- Output of a model servo, gear to horn. Heights are from the shaft's lower end.
- Ball bearings of 6 mm bore: the lower from -0.2 to 2.8 mm, slid on at assembly; the upper from 15.3 to 18.8 mm, tight.
- Driven 2.75:1 by a 12-tooth pinion, module 0.5, 20°, shift +0.4, at 11.25 mm; full teeth from 7.3 to 11.4 mm.
- Two larger wheels on the pinion's axis pass close to the shaft: one 3.57 mm from the shaft's axis, at 3.35 to 4.55 mm height, the other 4.01 mm from it, at 11.4 to 13.8 mm.
- Horn: 25-tooth spline, 5.8 mm, shaft end at 22.8 mm, M2.5 screw reaching 4.4 mm in.
- A potentiometer's split shaft, 3 mm with flats 2 mm apart, enters 3.3 mm from below and must turn without play.
- Fixed stops at ±95° begin 6.7 mm from the axis and 11.35 mm up.
- Stall: 1.18 N m, with 163 N sideways at 24.8 mm height.
- Tools open along one line.
- 20,000 a year.

Wheel, spline, stop and sensor slot all belong on one shaft. A hob couldn't leave a stop lug standing across the teeth, and turning would waste most of a 17 mm bar. At 20,000 a year a metal injection mould pays, and it opens along the axis. So the neck just under the spline tapers to 5.8 mm and no further: at 5.6 mm the 5.8 mm teeth would overhang it by 0.1 mm a side, and the part would catch in the mould.

The wheel has 33 teeth, shifted -0.4, on a 3.8 mm face. The lug is 2.4 mm wide and stands 2.9 mm above it, on the side that never meshes. A recess leaves a 1.5 mm web and a rim of similar thickness, so the part sinters evenly. The slot runs 9.6 mm deep for the same reason. It is 1.94 mm wide, which pinches the split shaft, and a funnel guides the flats in.

The teeth are stressed most: 1.18 N m / 8.25 mm = 143 N on 3.6 mm of full face bends them with about 265 MPa, so the steel is 42CrMo4.

After sintering it is tapped, hardened on the teeth, and ground on both journals in one holding: 5.99 mm to slide and 6.006 mm to press.

The model, in build123d:

```python
"""Output gear."""

from collections import namedtuple
from math import acos, cos, pi, radians, sin, tan
from build123d import *

DRAFT = 0.6
Gear = namedtuple("Gear", "module teeth shift backlash angle", defaults=[20])
ROOT_FILLET = 0.35  # modules
OUTPUT_WHEEL = Gear(0.5, 33, -0.4, 0.025)
LEAD_IN = 0.3
EDGE = 0.1
Bearing = namedtuple("Bearing", "bore outside wide inner_ring outer_ring")
LOWER_BEARING = Bearing(6, 10, 3, 7.2, 8.8)
LOWER_BEARING_Z = 20
UPPER_BEARING_Z = 35.5
LOWER_JOURNAL_D, UPPER_JOURNAL_D = 5.99, 6.006  # the shaft slides into the lower bearing, and the upper is pressed on
OUTPUT_Z, OUTPUT_WHEEL_Z, OUTPUT_FACE, SHANK_D, HUB_D, RIM_BORE, WEB = 20.2, 27.3, 3.8, 6.7, 7.4, 12.1, 1.5
SPLINE, SPLINE_D, SPLINE_ROOT, SPLINE_LENGTH = Gear(0.22, 25, 0.4, 0.02, 30), 5.8, 5.3, 3.5  # 25T servo spline
SHAFT_TOP, THREAD_D, THREAD_DEEP, CORE_D, CORE_DEEP = 43, 2.5, 5.4, 2.05, 8
KEY_SLOT_WIDE, KEY_SLOT_LONG, KEY_SLOT_DEEP, KEY_SLOT_CORNER, FUNNEL_DEEP, FUNNEL_ANGLE = 1.94, 3.6, 9.6, 0.4, 1.2, 12
LUG_WIDE = 2.4
LUG_HIGH = 2.9
OUTPUT_WHEEL_TOP = OUTPUT_WHEEL_Z + OUTPUT_FACE


def up(z):
    return Plane.XY.offset(z)


def polar(r, angle):
    return (r * cos(angle), r * sin(angle))


def tip_d(gear):
    return gear.module * (gear.teeth + 2 + 2 * gear.shift)


def root_d(gear):
    return gear.module * (gear.teeth - 2.5 + 2 * gear.shift)


def half_tooth(gear, r, thin):
    """Half the angle that a tooth spans at radius r."""
    pitch_r, angle = gear.module * gear.teeth / 2, radians(gear.angle)
    thick = gear.module * (pi / 2 + 2 * gear.shift * tan(angle)) - gear.backlash - thin
    roll = acos(min(1, pitch_r * cos(angle) / r))
    return thick / (2 * pitch_r) + tan(angle) - angle - (tan(roll) - roll)


def tooth_arcs(gear, tip, root, thin, hollow=0):
    """Three points on each flank, tip and root of an involute outline; the first tooth lies on +X. The roots are rounded over the height hollow."""
    step = 2 * pi / gear.teeth
    radii = [root / 2 + hollow, (root / 2 + hollow + tip / 2) / 2, tip / 2]
    arcs = []
    for k in range(gear.teeth):
        rise = [polar(r, k * step - half_tooth(gear, r, thin)) for r in radii]
        fall = [polar(r, k * step + half_tooth(gear, r, thin)) for r in reversed(radii)]
        onward = polar(radii[0], (k + 1) * step - half_tooth(gear, radii[0], thin))
        arcs += [rise, [rise[-1], polar(tip / 2, k * step), fall[0]], fall, [fall[-1], polar(root / 2, (k + 0.5) * step), onward]]
    return arcs


def toothed(gear, tip, root, thin=0, hollow=0):
    return Face(Wire([Edge.make_three_point_arc(*arc) for arc in tooth_arcs(gear, tip, root, thin, hollow)]))


def section(points):
    """Half the section of a turned piece, from (diameter, z) points."""
    with BuildSketch(Plane.XZ) as half:
        Polygon(*[(d / 2, z) for d, z in points], align=None)
    return half.sketch


G_SHANK, G_WHEEL, G_WHEEL_TOP, G_SHOULDER, G_TOP = (z - OUTPUT_Z for z in (LOWER_BEARING_Z + LOWER_BEARING.wide, OUTPUT_WHEEL_Z, OUTPUT_WHEEL_TOP, UPPER_BEARING_Z, SHAFT_TOP))
G_SPLINE, G_WEB = G_TOP - SPLINE_LENGTH, G_WHEEL_TOP - WEB


def output_blank(stock=0):
    """The output gear as moulded, with teeth, stop lug, spline, key slot and the thread's core hole, and with stock on its two journals."""
    lower, upper = LOWER_JOURNAL_D + 2 * stock, UPPER_JOURNAL_D + 2 * stock
    shaft = [(0, 0), (LOWER_JOURNAL_D - 2 * LEAD_IN, 0), (lower - stock / 2, LEAD_IN + stock), (lower, G_SHANK), (SHANK_D - EDGE, G_SHANK), (SHANK_D, G_WEB - LEAD_IN),
             (SHANK_D + 2 * LEAD_IN, G_WEB), (HUB_D + 2 * LEAD_IN, G_WEB), (HUB_D + 2 * LEAD_IN, G_WHEEL_TOP), (HUB_D + EDGE, G_WHEEL_TOP + LEAD_IN), (HUB_D, G_SHOULDER),
             (upper, G_SHOULDER), (upper - stock / 2, G_SPLINE - LEAD_IN - EDGE), (SPLINE_D, G_SPLINE), (0, G_SPLINE)]  # the neck ends as wide as the spline, so that the mould can draw off upward
    with BuildPart() as spline:
        extrude(up(G_SPLINE) * toothed(SPLINE, SPLINE_D, SPLINE_ROOT), amount=SPLINE_LENGTH)
        revolve(section([(SPLINE_D - 2 * LEAD_IN, G_TOP + EDGE), (SPLINE_D + 2 * EDGE, G_TOP - LEAD_IN), (SPLINE_D + 2 * EDGE, G_TOP + EDGE)]), Axis.Z, mode=Mode.SUBTRACT)
    with BuildSketch() as lug:  # it stands on the side of the wheel that never meshes
        Circle(tip_d(OUTPUT_WHEEL) / 2)
        Rectangle(tip_d(OUTPUT_WHEEL), LUG_WIDE, align=(Align.MIN, Align.CENTER), mode=Mode.INTERSECT)
    with BuildPart() as blank:
        extrude(up(G_WHEEL) * toothed(OUTPUT_WHEEL, tip_d(OUTPUT_WHEEL), root_d(OUTPUT_WHEEL), hollow=ROOT_FILLET * OUTPUT_WHEEL.module), amount=OUTPUT_FACE)
        extrude(up(G_WHEEL) * lug.sketch, amount=OUTPUT_FACE)
        extrude(up(G_WHEEL_TOP) * lug.sketch, amount=LUG_HIGH, taper=DRAFT)
        revolve(section([(0, G_WHEEL), (RIM_BORE + EDGE, G_WHEEL), (RIM_BORE, G_WEB - LEAD_IN), (RIM_BORE - 2 * LEAD_IN, G_WEB), (0, G_WEB)]), Axis.Z, mode=Mode.SUBTRACT)
        revolve(section(shaft), Axis.Z)
        add(spline.part)
        revolve(section([(0, G_TOP), (THREAD_D + 2 * EDGE, G_TOP), (CORE_D, G_TOP - LEAD_IN), (CORE_D, G_TOP - CORE_DEEP), (0, G_TOP - CORE_DEEP)]), Axis.Z, mode=Mode.SUBTRACT)
        with BuildSketch():  # the slot goes on as a core, to thin the shaft for sintering
            RectangleRounded(KEY_SLOT_LONG, KEY_SLOT_WIDE, KEY_SLOT_CORNER)
        extrude(amount=KEY_SLOT_DEEP, mode=Mode.SUBTRACT)
        with BuildSketch():  # a funnel that finds the potentiometer's flats
            flare = FUNNEL_DEEP * tan(radians(FUNNEL_ANGLE))
            RectangleRounded(KEY_SLOT_LONG + 2 * flare, KEY_SLOT_WIDE + 2 * flare, KEY_SLOT_CORNER + flare)
        extrude(amount=FUNNEL_DEEP, taper=FUNNEL_ANGLE, mode=Mode.SUBTRACT)
    return blank.part


with BuildPart() as gear:
    add(output_blank())
    with Locations((0, 0, G_TOP)):
        Hole(THREAD_D / 2, THREAD_DEEP)

result = gear.part
```
